The right arm of a greeter robot is four thin ABS half shells, two for the upper arm and two for the forearm, with a fixed elbow. One inner part must join them to the shoulder's hub. We build 200 robots a year.

From the shoulder axis, the elbow is 264 mm down, and from there the forearm bends 12 degrees forward. The hub has a 50 mm flange facing outward, with a 21 mm boss and four M5 threads on a 38 mm circle, the first 10 degrees behind vertical. Just outward from the flange, the shells leave about 49 mm to front and rear at 25 mm below the axis, 24 mm at the elbow, and 59 mm at 105 mm down the forearm. A child may pull the hand sideways with 100 N, 510 mm below the axis. The arm should be light.

Everything lies near one plane, so the part is a flat rib, routed from 10 mm ABS sheet. ABS bonds well to the shells and keeps the arm light.

The sideways tug bends it flatwise. At the elbow no shell bridges the joint, and the rib is about 48 mm wide: 100 N x 246 mm on 800 mm³ makes 31 MPa. Just below the hub it is much the same. ABS yields near 40 MPa, so the margin is thin and a pull test has to settle it.

The edges are bevelled to the curve of the shells, so from about 40 mm below the axis downward the bond holds over the full 10 mm. Higher up the shells close in outward, so the edge is square and only its outer corner meets them. The gap behind that corner grows to about 1.5 mm level with the axis and over 3 mm at the top, so the glue there must be a gap-filling one. The outline only widens outward, so one side's cutting does it all.

A 21.4 mm hole centres the rib on the boss, with four 5.5 mm holes round it. A slot of 180 x 22 mm and a round window of 84 mm take out weight where the bonded shells share the load.

The model, in FreeCAD:

```python
"""Arm bone right. Of the robot's skins below, only those of the upper arm and the forearm shape it."""

import math
import FreeCAD as App
import Part
from FreeCAD import Vector

FRONT, BACK = -1, 1
LIMB_WALL = 2.5
BOND = 0.08  # a bond line, and what each half stands back from the parting
DRAFT, DRAFT_RUN = 2, 25  # the halves lean in from the parting
SHOULDER_Z = 1232
ELBOW_Z = 968
ARM_HANG, ELBOW_BEND, ELBOW_LAP = 5, 12, 10
UPPER_ARM_ROWS = [(0, 135, 1302, 135, 1149, 62, 2.15), (1, 165, 1298, 165, 1148, 56, 2.15), (2, 195, 1289, 169, 1143, 54, 2.25), (3, 221, 1268, 171, 1136, 51, 2.3),
                  (4, 235, 1236, 172, 1127, 47, 2.4), (5, 233, 1190, 172, 1114, 42, 2.4), (6, 226, 1125, 171, 1086, 36, 2.4), (7, 222, 1045, 170, 1035, 31, 2.4),
                  (8, 221, 968, 170, 968, 28, 2.4), (8.5, 221, 930, 170, 930, 28, 2.4)]
FOREARM_ROWS = [(-25, 167, 224, 31, 2.4), (0, 166, 225, 33, 2.4), (20, 164, 231, 42, 2.4), (55, 160, 243, 55, 2.3), (100, 158, 251, 66, 2.2), (140, 161, 253, 67, 2.1),
                (180, 168, 251, 59, 2.1), (212, 177, 244, 46, 2), (236, 189, 234, 29, 2), (247, 200, 223, 14, 2), (250, 208, 215, 4, 2)]
CLEAR = {2: 2.4, 3: 3.4, 4: 4.5, 5: 5.5, 6: 6.6, 8: 9}


def along(rows, s):
    """The row at s, on smooth curves that pass through the given rows and never overshoot them."""
    s = min(max(s, rows[0][0]), rows[-1][0])
    k = max(j for j in range(len(rows) - 1) if rows[j][0] <= s)
    h = rows[k + 1][0] - rows[k][0]
    t, out = (s - rows[k][0]) / h, []
    for i in range(1, len(rows[0])):
        before, here, after = [(rows[j + 1][i] - rows[j][i]) / (rows[j + 1][0] - rows[j][0]) for j in (max(k - 1, 0), k, min(k + 1, len(rows) - 2))]
        p, q = [2 * a * here / (a + here) if a * here > 0 else 0 for a in (before, after)]
        out.append((1 + 2 * t) * (1 - t) ** 2 * rows[k][i] + t * (1 - t) ** 2 * h * p + t * t * (3 - 2 * t) * rows[k + 1][i] + t * t * (t - 1) * h * q)
    return out


def ease(value, start, end):
    """Runs smoothly from 0 at start to 1 at end."""
    t = min(max((value - start) / (end - start), 0), 1)
    return t * t * (3 - 2 * t)


def reach(c, s, half, depth, n):
    return ((abs(c) / half) ** n + (abs(s) / depth) ** n) ** (-1 / n)


def oval(turn, half, depth, n):
    """The point of a half oval at a turn from 0 (the +x edge) to pi."""
    c, s = half * math.cos(turn), depth * math.sin(turn)
    return c * reach(c, s, half, depth, n), s * reach(c, s, half, depth, n)


def upper_arm_skin(station, turn):
    x_out, z_out, x_in, z_in, depth, n = along(UPPER_ARM_ROWS, station)
    u, d = oval(turn, 1, depth, n)
    d *= 1 + 0.18 * u * ease(station, 6, 2)  # the shoulder is fuller than the armpit
    return (x_out + x_in + u * (x_out - x_in)) / 2, FRONT * d, (z_out + z_in + u * (z_out - z_in)) / 2


def forearm_skin(drop, turn):
    inner, outer, depth, n = along(FOREARM_ROWS, drop)
    x, d = oval(turn, (outer - inner) / 2, depth, n)
    return (outer + inner) / 2 + x, FRONT * d, -drop


LOFTS = {upper_arm_skin: (0.3, 8.4, 6), forearm_skin: (-20, 250, 5)}


def section_points(skin, s, turns):
    """Points of one section, with the draft of the forming tool."""
    leans = []
    for edge in (0, math.pi):
        run = Vector(*skin(s + 0.01, edge)) - Vector(*skin(s - 0.01, edge))
        out = Vector(run.z, 0, -run.x).normalize()
        leans.append(tuple(out * math.copysign(1, out.dot(Vector(*skin(s, edge)) - Vector(*skin(s, math.pi - edge))))))
    points = []
    for turn in turns:
        p = skin(s, turn)
        lean = math.tan(math.radians(DRAFT)) * DRAFT_RUN * (1 - math.exp(-abs(p[1]) / DRAFT_RUN)) * math.cos(turn) ** 2
        points.append([v - lean * o for v, o in zip(p, leans[turn > math.pi / 2])])
    return points


def inward(a, b, c, d):
    """The unit normal of the skin between its neighbours a, b across and c, d along."""
    u, v = [q - p for p, q in zip(a, b)], [q - p for p, q in zip(c, d)]
    n = [u[i - 2] * v[i - 1] - u[i - 1] * v[i - 2] for i in range(3)]
    return [FRONT * w / math.hypot(*n) for w in n]


def net(skin):
    """A half skin as rows of points with their inward normals, evenly spaced over its surface."""
    start, end, step = LOFTS[skin]
    fine = [start + (end - start) * k / 400 for k in range(401)]
    run = [0]
    for a, b in zip(fine, fine[1:]):
        run.append(run[-1] + max(math.dist(skin(a, t), skin(b, t)) for t in (0, 0.8, math.pi / 2, math.pi)))
    count, table = round(run[-1] / step), list(zip(run, fine))
    levels = [along(table, run[-1] * k / count)[0] for k in range(count + 1)]
    girth = max(sum(math.dist(skin(s, k * math.pi / 20), skin(s, (k + 1) * math.pi / 20)) for k in range(20)) for s in levels)
    last = 2 * round(girth / step / 2)
    grid = [section_points(skin, s, [k * math.pi / last for k in range(last + 1)]) for s in levels]
    return [[(p, inward(row[max(k - 1, 0)], row[min(k + 1, last)], grid[max(i - 1, 0)][k], grid[min(i + 1, count)][k])) for k, p in enumerate(row)]
            for i, row in enumerate(grid)]


NETS = {skin: net(skin) for skin in LOFTS}


def under(rows, depth):
    """The rows moved depth under the skin. Their ends lie at y = 0, and the first and the last row stay flat."""
    moved = [[(p[0] + n[0] * depth, p[1] + n[1] * depth if 0 < k < len(row) - 1 else 0, p[2] + n[2] * depth) for k, (p, n) in enumerate(row)] for row in rows]
    for i in (0, -1):
        a, b = Vector(*rows[i][0][0]), Vector(*rows[i][-1][0])
        across = Vector(b.z - a.z, 0, a.x - b.x).normalize()
        moved[i] = [tuple(Vector(*p) - across * across.dot(Vector(*p) - a)) for p in moved[i]]
    return moved


def spline(points):
    curve = Part.BSplineCurve()
    curve.interpolate(Points=points, Parameters=[float(k) for k in range(len(points))])
    return curve


def crossing(points, axis, value):
    """Where a run of points crosses a plane: its two other coordinates."""
    return along(sorted((p[axis], *[v for i, v in enumerate(p) if i != axis]) for p in points), value)


def depths_at(skin, depth, x):
    """(z, half depth) of the room under a front skin, in the plane at x."""
    rows = [row for row in under(NETS[skin], depth) if row[-1][0] < x < row[0][0]]
    return sorted((z, -y) for y, z in (crossing(row, 0, x) for row in rows))


BONE_X = 186
BONE_T = 10
BONE_CROOK_R = 6
BOSS_D = 21
ARM_PCD = 38
ARM_RANGE = (-95, 15)  # from level in front to a little behind the hip
SHAFT_TURN = -sum(ARM_RANGE) / 2  # how far the shoulder's shaft and hub are turned while the arm hangs


def polar(radius, degrees):
    return radius * math.cos(math.radians(degrees)), radius * math.sin(math.radians(degrees))


def hole(d, y, z):
    """A cutter through the bone, along x."""
    return Part.makeCylinder(d / 2, 2 * BONE_T, Vector(-BONE_T, y, z), Vector(1, 0, 0))


ELBOW = App.Placement(Vector(0, 0, ELBOW_Z - SHOULDER_Z), App.Rotation(Vector(1, 0, 0), -ELBOW_BEND))
BONE_SECTIONS = (0, BONE_T / 2, BONE_T)
BONE_HOLES = [polar(ARM_PCD / 2, 45 + 90 * k + SHAFT_TURN - ARM_HANG) for k in range(4)]


def rounded_crook(curve, end):
    """The edges of a curve and of a line from its start to end, with a fillet between them."""
    normal = Vector(1, 0, 0)
    whole = curve.toShape()
    start = whole.valueAt(0)
    line = (end - start).normalize()
    off_line = line.cross(normal)
    off_line = off_line * math.copysign(1, off_line.dot(whole.tangentAt(0)))
    low, high = 0.0, 1.0
    for _ in range(50):  # halve the span in which the fillet touches the curve
        t = (low + high) / 2
        off_curve = whole.tangentAt(t).cross(normal)
        off_curve = off_curve * math.copysign(1, off_curve.dot(line))
        centre = whole.valueAt(t) + off_curve * BONE_CROOK_R
        if (centre - start).dot(off_line) < BONE_CROOK_R:
            low = t
        else:
            high = t
    touch = centre - off_line * BONE_CROOK_R
    middle = centre - (off_line + off_curve).normalize() * BONE_CROOK_R
    return [curve.toShape(t, curve.LastParameter), Part.Arc(whole.valueAt(t), middle, touch).toShape(), Part.LineSegment(touch, end).toShape()]


def bone_outline(deep):
    """The bone's outline so deep under its inner face, a bond line inside the shells. It only widens outward, so it is cut from one side."""
    def edge(skin, levels):
        runs = [depths_at(skin, LIMB_WALL + 2 * BOND, BONE_X + x) for x in BONE_SECTIONS if x >= deep]
        return [(min(along(run, z)[0] for run in runs), z) for z in levels]

    upper, lower = edge(upper_arm_skin, range(ELBOW_Z - ELBOW_LAP - 6, SHOULDER_Z + 41, 10)), edge(forearm_skin, range(-170, -29, 10))
    x = deep - BONE_T / 2
    sides, ends = [], []
    for side in (FRONT, BACK):
        arm = [Vector(x, side * d, z - SHOULDER_Z) for d, z in upper]
        hand = [ELBOW.multVec(Vector(x, side * d, z)) for d, z in lower]
        sides.append(rounded_crook(spline(arm), hand[-1]) + [spline(hand).toShape()])
        ends.append((arm[-1], hand[0]))
    top, bottom = [Part.LineSegment(a, b).toShape() for a, b in zip(*ends)]
    return Part.Wire(sides[0] + [bottom] + sides[1][::-1] + [top])


def bone_windows():
    """The seat on the hub's boss, and two windows that lighten the bone."""
    length, width, z = 180, 22, -150
    r, straight = width / 2, (length - width) / 2
    a, b, c, d = [Vector(-BONE_T, y, z + dz) for y, dz in ((-r, -straight), (r, -straight), (r, straight), (-r, straight))]
    slot = Part.Wire([
        Part.LineSegment(b, c).toShape(),
        Part.Arc(c, Vector(-BONE_T, 0, z + length / 2), d).toShape(),
        Part.LineSegment(d, a).toShape(),
        Part.Arc(a, Vector(-BONE_T, 0, z - length / 2), b).toShape(),
    ])
    low = ELBOW.multVec(Vector(0, 0, -105))
    return [hole(BOSS_D + 0.4, 0, 0), Part.Face(slot).extrude(Vector(2 * BONE_T, 0, 0)), hole(2 * 42, low.y, low.z)]


def make_arm_bone_left():
    """A rib from shoulder to wrist, in the plane of y and z, about the shoulder's axis. Its edges are bevelled to all four shells, but stay square near the shoulder, where the shells close in outward."""
    bone = Part.makeLoft([bone_outline(deep) for deep in BONE_SECTIONS], True, False, False, 8)
    return bone.cut(bone_windows() + [hole(CLEAR[5], y, z) for y, z in BONE_HOLES])


result = make_arm_bone_left().mirror(Vector(0, 0, 0), Vector(1, 0, 0))
Part.show(result)
```
